A clamp finger holds a wafer pod on its seat. The actuator that moves it sits lower down, and I need the link between them. It turns 90 degrees, then pulls down 2.5 mm with 129 N. A tug at the clamped pod can raise that to 175 N, which the finger takes up to 25 mm off the axis.

Heights are from the pod's seat plane, in the raised position. The actuator's 8 mm rod ends at -22 mm, with two flats 5 mm apart near its end and an M3 thread inside. A plastic bush guides your part from -15 to 0 mm; once pressed in, its bore is 7.9 mm. The finger's underside is at +3 mm and has a slot 6 mm wide and 2 mm deep. An M3 screw from above must draw all three together.

No oil is allowed, and finger and rod must stay aligned. One per port, 300 a year.

The spindle is turned from 303 stainless steel to 7.85 mm, which leaves 0.05 mm in the bush for running dry. A 3.4 mm bore lets the M3 screw pass from the finger into the rod.

The screw only clamps; shape carries the turn. At the foot, a 5.04 mm slot, 2 mm deep, fits over the rod's flats. At the top, two flats 5.9 mm apart enter the finger's slot. The finger therefore cannot be fitted crosswise, and a loose screw does not let it drift out of line. The length follows from the two joints: -24 to +5 mm, 29 in all.

The worst section is at the upper flats, just above the bush. There 175 N at 25 mm gives 4.4 N m and about 100 MPa, less than half of the steel's yield.

The part in FreeCAD (millimetres):

```python
"""Clamp spindle. Keyed to the clamp's rod below and to the finger above; one screw draws all three together."""

import FreeCAD as App
import Part
from FreeCAD import Vector


def both(size, about=0):
    return (about - size, about + size)


CLEAR = {2: 2.4, 3: 3.4, 4: 4.5, 5: 5.5, 6: 6.6, 8: 9}
SLIP = 0.02
DOCK_T = 15
FINGER_LIFT = 3
SPINDLE_D = 7.85
SPACER_L = 19
FINGER_SEAT = 2
CARRIAGE_T = 8
CARRIAGE_TOP = -DOCK_T - SPACER_L
CARRIAGE_UNDER = CARRIAGE_TOP - CARRIAGE_T
SWING_CLAMP_REACH = 20
SWING_CLAMP_FLATS = 5
SPINDLE_FOOT = CARRIAGE_UNDER + SWING_CLAMP_REACH - FINGER_SEAT
SPINDLE_SLOT = (both(SWING_CLAMP_FLATS / 2 + SLIP), both(SPINDLE_D), (SPINDLE_FOOT, SPINDLE_FOOT + FINGER_SEAT))
SPINDLE_FLATS = [(both(0.6, x), both(4), (FINGER_LIFT - 0.5, FINGER_LIFT + FINGER_SEAT)) for x in both(3.55)]


def block(xs, ys, zs):
    return Part.makeBox(xs[1] - xs[0], ys[1] - ys[0], zs[1] - zs[0], Vector(xs[0], ys[0], zs[0]))


def disc(d, z0, z1):
    return Part.makeCylinder(d / 2, z1 - z0, Vector(0, 0, z0))


part = disc(SPINDLE_D, SPINDLE_FOOT, FINGER_LIFT + FINGER_SEAT)
part = part.cut(disc(CLEAR[3], SPINDLE_FOOT, FINGER_LIFT + FINGER_SEAT))
for box in (*SPINDLE_FLATS, SPINDLE_SLOT):
    part = part.cut(block(*box))

result = part.removeSplitter()
Part.show(result)
```
